Where two links of a robot arm meet, a ring of twelve M4 screws must be covered, and a thin sealing ring must be kept pressed on its track. One part does both.

Take z = 0 at the mouth of the joint housing, positive into the housing. The next link has a smooth seat of 43.8 mm radius from z = -9.5 to -1, with the screw heads flush in it. Its skin beyond the seat has a radius of 44.7 mm. The sealing ring's lip, fitted, has an outside radius of 44.4 mm from z = -1 to 1.5. The housing's shoulder stands at z = 1.8 with a radius of 45 mm. At moving joints it turns past at up to 180°/s and must not be touched.

The part is fitted and removed by hand, and sees splashes and traces of grease. We need 12,000 a year.

It has to grip by itself, press evenly all round and come off for service, so it is an elastic ring. NBR withstands the grease. Pressing it in a shut mould gives the stepped bore and the rounded edges in one go.

The bore is 43.3 mm in radius on the 43.8 mm seat. That 0.5 mm of stretch, about 1%, holds it over the screws. From z = -1 the bore steps out to 43.9 mm, again 0.5 mm under the 44.4 mm lip, so the band stretches no more there than on the seat. It is 1.3 mm thick over the lip and 1.9 mm over the seat, so it presses the lip about two thirds as hard as it grips the seat. A plain bore would stretch more over the lip and lift beside the step.

The band is 11 mm wide and ends at z = 1.5, leaving 0.3 mm to the turning shoulder. Its outside radius is 45.2 mm free, so it stands slightly proud when fitted. Both outer edges are rounded 0.5 mm.

The model, in FreeCAD:

```python
"""Large seam band. It covers the seam's screws, and its stepped edge presses the slide ring's lip on the land."""

import FreeCAD as App
import Part
from FreeCAD import Vector
from math import sqrt

SEAM_GAP = 1  # from a housing's mouth to the next port
SLIDE_GAP = 0.3
BAND_DEPTH = 1.2
LAND = 1.8
SEAL_LIP = 0.6
BAND_STRETCH = 0.5

# The large size of joint. z = 0 is the housing's mouth, +z runs to the cap.
radius = 45
collar = 8.5

collar_r = radius - BAND_DEPTH
flange_foot = -SEAM_GAP - collar

bore, top = collar_r - BAND_STRETCH, LAND - SLIDE_GAP
outside = radius + 0.2
rounding = 0.5
bend = rounding * (1 - sqrt(0.5))  # from a corner's sides to the middle of its arc

# The half section, in the XZ plane
lower_arc = Part.Arc(Vector(outside - rounding, 0, flange_foot),
                     Vector(outside - bend, 0, flange_foot + bend),
                     Vector(outside, 0, flange_foot + rounding)).toShape()
side = Part.LineSegment(Vector(outside, 0, flange_foot + rounding),
                        Vector(outside, 0, top - rounding)).toShape()
upper_arc = Part.Arc(Vector(outside, 0, top - rounding),
                     Vector(outside - bend, 0, top - bend),
                     Vector(outside - rounding, 0, top)).toShape()
inside = Part.makePolygon([
    Vector(outside - rounding, 0, top),
    Vector(bore + SEAL_LIP, 0, top),
    Vector(bore + SEAL_LIP, 0, -SEAM_GAP),
    Vector(bore, 0, -SEAM_GAP),
    Vector(bore, 0, flange_foot),
    Vector(outside - rounding, 0, flange_foot),
])
section = Part.Face(Part.Wire([lower_arc, side, upper_arc, *inside.Edges]))

band = section.revolve(Vector(0, 0, 0), Vector(0, 0, 1), 360)

result = band
Part.show(result)
```
